We need a clip that holds a 110 g toy flower upright at the rim of a drinking glass, 82 mm across, with a wall of 3 to 4.5 mm. It must not scratch.

Datum: the top edge of the wall's inner face.
- Stem holder: its flange, 14 mm across, is centred 6.2 mm inward and 12.5 mm down. Its axis dips 5° toward the glass. A 4.85 mm pin carries a cross bar 9.6 × 3.4 × 2.1 mm, whose near face is 3.4 mm from the flange. The bar lies across the stem and goes in with the holder turned a quarter.
- An 11 × 1.5 mm O-ring round the pin is to be squeezed to 1.15 mm.
- A self-adhesive foam pad, 11 × 8 × 4 mm, is available.
- A leaf's socket, 3.6 mm at the mouth and narrowing 2.5° a side, has its mouth 12.3 mm outward and 5.8 mm up, and points 22° above level.

The flower's weight acts about 20 mm outward of the pin. Indoors, to 60 °C. 50,000 a year.

The wall varies by 1.5 mm, which is a lot for a short plastic spring. I make the clip stiff and let the foam give. It is an ABS moulding, drawn across its 15 mm width, with a slide from the holder's side for the keyhole. A hairpin with 1.8 mm legs straddles the rim, and an 18 mm drum with a 1.3 mm web ties the legs so that they can't spread. The outer leg stands 2.45 mm off a 3.5 mm wall and leans out by 5° below, to lead the rim past the pad.

The glass is hollow inside, so a flat inner leg would bear on its two upright edges, and rock if they were at all twisted. Mine touches with the two ends of a bead and with a 6 mm wide foot 18 mm below the rim: three places.

The plate for the holder has an upright keyhole, 9.9 × 3.6 mm, so the bar locks once the stem stands up. A 10.9 mm spigot centres the O-ring. The leaf's peg has the socket's taper, and holds wherever the sizes fall.

The model, in CadQuery:

```python
"""Wide vase clip. The origin is the middle of the holder's flange; Y runs along its pin toward the glass, and Z up along the stem, 5° off upright."""

import math
import cadquery as cq

SNUG = 0.04
SLIP = 0.15
PLAY = 0.2
LEAST_DRAFT = 0.7
CLIP_O = 11
CLIP_GAP = 1.15
GLASS_D = 82
GLASS_H = 145
GLASS_WALL = 2
GLASS_Y = -31
CLIP_R, CLIP_WALL, CLIP_JAW, CLIP_W, CLIP_RISE = 9, 1.3, 1.8, 15, 1.5
RIM_THIN = 2
RIM_THICK = 3.5
INNER_GAP, OUTER_GAP, BEAD_GAP, FOOT_GAP = 1.3, 2.45, 0.62, 0.07  # legs, bead and foot from the glass, in the clip's middle
KNEE_DOWN, FOOT_DOWN, FOOT_W = 9, 19.8, 6  # depths under the drum's middle
PAD_L = 11
PAD_W = 8
PAD_LEAN = 5
CLIP_PIN_D, CLIP_PIN_L, CLIP_PIN_Z, CLIP_FACE_Y = 5, 3.4, 133, 9  # pivot between holder and clip
FLANGE_R = 7
CLIP_BAR_L = 9.6
CLIP_BAR_W = 3.4
STEM_TOP = 215.5
LEAN = 5
PEG_D = 3.6
PEG_GRIP = 3
PEG_TAPER = 2.5
EYE_GAP = 0.1


def sin(degrees):
    return math.sin(math.radians(degrees))


def cos(degrees):
    return math.cos(math.radians(degrees))


def tan(degrees):
    return math.tan(math.radians(degrees))


def polar(r, degrees):
    return r * cos(degrees), r * sin(degrees)


def rect(x0, x1, y0, y1, corner=0):
    return [(x0, y0, corner), (x1, y0, corner), (x1, y1, corner), (x0, y1, corner)]


def outline(points, on, z, inset=0.0):
    """A closed wire at height z through (x, y) or (x, y, corner radius), drawn in by inset."""
    ring = [cq.Vector(p[0], p[1], 0) for p in points]
    hand = math.copysign(1, sum(a.cross(b).z for a, b in zip(ring, ring[1:] + ring[:1])))
    moved = []
    for a, b, c in zip(ring[-1:] + ring, ring, ring[1:] + ring[:1]):
        u, v = (cq.Vector(0, 0, hand).cross(w).normalized() for w in (b - a, c - b))
        moved.append(b + (u + v) * (inset / (1 + u.dot(v))))
    corners = []
    for a, b, c, p in zip(moved[-1:] + moved, moved, moved[1:] + moved[:1], points):
        u, v, r = (a - b).normalized(), (c - b).normalized(), p[2] if len(p) > 2 else 0
        half = math.degrees(u.getAngle(v)) / 2
        corners.append((b + u * (r / tan(half)), b + (u + v).normalized() * (r / sin(half) - r), b + v * (r / tan(half))) if r else (b,))
    wire = cq.Workplane(on).workplane(offset=z).moveTo(corners[0][0].x, corners[0][0].y)
    for here, after in zip(corners, corners[1:] + corners[:1]):
        if len(here) > 1:
            wire = wire.threePointArc(here[1], here[2])
        wire = wire.lineTo(after[0].x, after[0].y)
    return wire.close()


def pad(points, z0, z1, on, draft=0):
    """Extrudes an outline from z0 to z1; with draft it narrows toward z1."""
    start = outline(points, on, z0)
    if not draft:
        return start.extrude(z1 - z0)
    end = outline(points, on, z1, abs(z1 - z0) * tan(draft))
    return cq.Workplane(obj=cq.Solid.makeLoft([start.val(), end.val()], True))


def turn(profile, on):
    """A solid of revolution about the plane's normal, from (radius, height) points."""
    side = cq.Plane(on.origin, on.xDir, on.xDir.cross(on.zDir))
    return cq.Workplane(side).polyline(profile).close().revolve(360, (0, 0, 0), (0, 1, 0))


def peg(d, z0, z1, on, lead=0.0, draft=0):
    """A round pin or hole from z0 to z1, with draft and a lead-in toward z1."""
    r, way = d / 2 - abs(z1 - z0) * tan(draft), math.copysign(lead, z1 - z0)
    return turn([(0, z0), (d / 2, z0), *([(r, z1 - way)] if lead else []), (r - lead, z1), (0, z1)], on)


def at(x, y, on):
    return cq.Plane(on.toWorldCoords((x, y, 0)), on.xDir, on.zDir)


def keyhole(d, length, width, z0, z1, on):
    """The hole for a pin with a cross bar; it opens toward z1."""
    bar = rect(-length / 2 - SLIP, length / 2 + SLIP, -(width + PLAY) / 2, (width + PLAY) / 2, 0.3 * width)
    return peg(d, z0, z1, on).union(pad(bar, z0, z1, on, -LEAST_DRAFT))


STEM = cq.Location((0, 0, STEM_TOP)) * cq.Location((0, 0, 0), (1, 0, 0), -LEAN) * cq.Location((0, 0, -STEM_TOP))
DRUM = cq.Location((0, GLASS_Y + (GLASS_D - GLASS_WALL) / 2, GLASS_H + CLIP_RISE))
CLIP = STEM * cq.Location((0, CLIP_FACE_Y, CLIP_PIN_Z))
YZ = cq.Plane.named("YZ")
ALONG_Y = cq.Plane((0, 0, 0), (1, 0, 0), (0, 1, 0))
DRUM_IN_CLIP = cq.Plane(CLIP.inverse * DRUM * YZ.location)
RIM_IN_CLIP = at(-RIM_THIN / 2, 0, DRUM_IN_CLIP)


def leaf_peg(mouth, behind, on):
    """A locking taper: the leaf is pushed on until it is tight, wherever the sizes fall."""
    return peg(PEG_D + SNUG + 2 * behind * tan(PEG_TAPER), mouth - behind, mouth + PEG_GRIP, on, lead=0.3, draft=PEG_TAPER)


def clip_keyhole():
    return keyhole(CLIP_PIN_D, CLIP_BAR_L, CLIP_BAR_W, CLIP_PIN_L + 0.05, 0, cq.Plane((0, 0, 0), (0, 0, 1), (0, 1, 0)))


rim = RIM_THICK

drum, edge, inside = at(rim / 2, 0, RIM_IN_CLIP), CLIP_W / 2 * tan(LEAST_DRAFT), CLIP_R - CLIP_WALL
inner, outer, roof, toe = -INNER_GAP, rim + OUTER_GAP, CLIP_JAW - CLIP_RISE, KNEE_DOWN + PAD_W + 0.6
flare = (toe - KNEE_DOWN) * tan(PAD_LEAN)
hairpin = [(inner, -KNEE_DOWN), (inner, -6.6), (-BEAD_GAP, -4.4), (-BEAD_GAP, -3.6), (inner, -2.9), (inner, -CLIP_RISE, 1.2), (outer, -CLIP_RISE, 1.2), (outer, -KNEE_DOWN),
           (outer + CLIP_JAW, -KNEE_DOWN), (outer + CLIP_JAW, roof, 3), (inner - CLIP_JAW, roof, 3), (inner - CLIP_JAW, -KNEE_DOWN)]
leg = [(outer + 0.1, -6), (outer + 0.02, -KNEE_DOWN), (outer + flare, -toe, 0.4), (outer + flare + CLIP_JAW, -toe, 0.4), (outer + CLIP_JAW + 0.5, -KNEE_DOWN), (outer + CLIP_JAW + 0.5, -6)]
foot = [(-4.4, -FOOT_DOWN), (-FOOT_GAP, -FOOT_DOWN), (-FOOT_GAP, -FOOT_DOWN - 0.8), (-3.8, -FOOT_DOWN - 4), (-4.4, -FOOT_DOWN - 4)]
spigot, plate = CLIP_O / 2 - 0.05, CLIP_GAP + 0.1

back = [(plate, -9.8, 0.6), (CLIP_PIN_L, -9.8), (CLIP_PIN_L, 7.6), (plate, 7.6)]
clip = pad(back, 0, CLIP_W / 2, YZ, LEAST_DRAFT).union(pad(back, 0, -CLIP_W / 2, YZ, LEAST_DRAFT))

corners = (
    cq.Workplane("XZ")
    .moveTo(0, -CLIP_W / 2)
    .rect(2 * CLIP_W, CLIP_W)
    .extrude(CLIP_R, both=True)
    .cut(cq.Workplane("XZ").circle(CLIP_W / 2 + 0.05).extrude(CLIP_R, both=True))
    .cut(cq.Workplane("XZ").rect(FOOT_W, 2 * CLIP_W).extrude(CLIP_R, both=True))
)
clip = clip.cut(corners)

barrel = (
    turn([(inside, 0), (inside + edge, CLIP_W / 2), (CLIP_R - edge, CLIP_W / 2), (CLIP_R, 0), (CLIP_R - edge, -CLIP_W / 2), (inside + edge, -CLIP_W / 2)], drum)
    .union(peg(2 * CLIP_R - CLIP_WALL, -CLIP_WALL / 2, CLIP_WALL / 2, drum))
    .cut(pad(rect(inner - 0.4, outer + 0.4, -2 * CLIP_R, 0.4 - CLIP_RISE, 1.2), -CLIP_W, CLIP_W, RIM_IN_CLIP))
)
clip = clip.union(barrel)

for way in (0.5, -0.5):
    for profile, width in ((hairpin, CLIP_W), (leg, PAD_L), (foot, FOOT_W)):
        clip = clip.union(pad(profile, 0, way * width, RIM_IN_CLIP, LEAST_DRAFT))

clip = clip.union(
    turn([(0, EYE_GAP), (spigot - 0.1, EYE_GAP), (spigot, CLIP_GAP), (FLANGE_R - 0.25, CLIP_GAP), (FLANGE_R - 0.25, plate + 0.5), (0, plate + 0.5)], ALONG_Y)
)
clip = clip.cut(clip_keyhole())

leaf = cq.Plane(drum.location * cq.Location((0, 0, 0), (0, 0, 1), 22) * cq.Location((0, 0, 0), (0, 1, 0), 90))
clip = clip.union(leaf_peg(CLIP_R + 2.4, 3, leaf))
clip = clip.union(pad([polar(CLIP_R - 0.5, 24), polar(CLIP_R + 2.1, 24), polar(CLIP_R + 2.3, 36), polar(CLIP_R - 0.5, 62)], -0.6, 0.6, drum))

result = clip
```
